Behind each wheel of a 10 t carrier, a plate must part the wheel arch from the equipment compartment at the vehicle's end. It also props a longitudinal girder.

- Datum: x from the vehicle's centreline, z from the ground, in mm.
- Inboard: main web, face at x 460.
- Outboard: side wall, inner face at x 994.
- Below: floor at z 175. Above: deck at z 690.
- The girder passes through the upper outer corner without a break. Its underside is at z 535 and its inner face at x 880; the bend between them has an outer radius of 18 mm.
- The girder presses down with 4.4 kN.
- The steered tyre stays about 170 mm away, but throws water and grit.
- No cable passes here.
- Yearly need: 48.

With no cable to pass and dirt on one side, the plate stays solid. I cut it by laser from 6 mm S355, which welds to all its neighbours without a change of grade.

Its outline is a rectangle, 534 × 515 mm, with a 114 × 155 mm step out of the upper outer corner. The girder rests in that step and runs on uncut; stopping it at each plate would put a welded joint at every support.

The step's inner corner has a radius of 18 mm, so that it follows the girder's bend and can be welded shut. A sharp corner would leave a hole of about 70 mm², up to 7.5 mm across, which would let water and grit through to the equipment.

The girder's 4.4 kN bears on the step's 114 mm edge, less 18 mm for the bend: 4,400 / (96 × 6) = 7.6 MPa. Strength is no issue, so I add no folds or ribs. The flat shape can be turned over to serve left and right.

CAD program (CadQuery, mm):

```python
"""Outer arch plate, drawn lying flat: x from the vehicle's centreline, y for the height above the ground."""

import cadquery as cq

HALF_W = 1000
DECK_Z = 700
DECK_T = 10
WALL = 6
UNDER = DECK_Z - DECK_T
INNER_W = HALF_W - WALL
END_LOW = 175
ARCH_Z = 535
BAY = 450  # the main web's inboard face
WEB_T = 10
GIRDER_X = 880
GIRDER_BEND = 18  # outer radius of the girder's bend
low = END_LOW

plate = (
    cq.Workplane("XY")
    .polyline([(BAY + WEB_T, low), (INNER_W, low), (INNER_W, ARCH_Z), (GIRDER_X, ARCH_Z), (GIRDER_X, UNDER), (BAY + WEB_T, UNDER)])
    .close()
    .extrude(WALL)
    .edges(cq.selectors.NearestToPointSelector((GIRDER_X, ARCH_Z, WALL / 2)))
    .fillet(GIRDER_BEND)  # closes the gap at the bend
)

result = plate
```
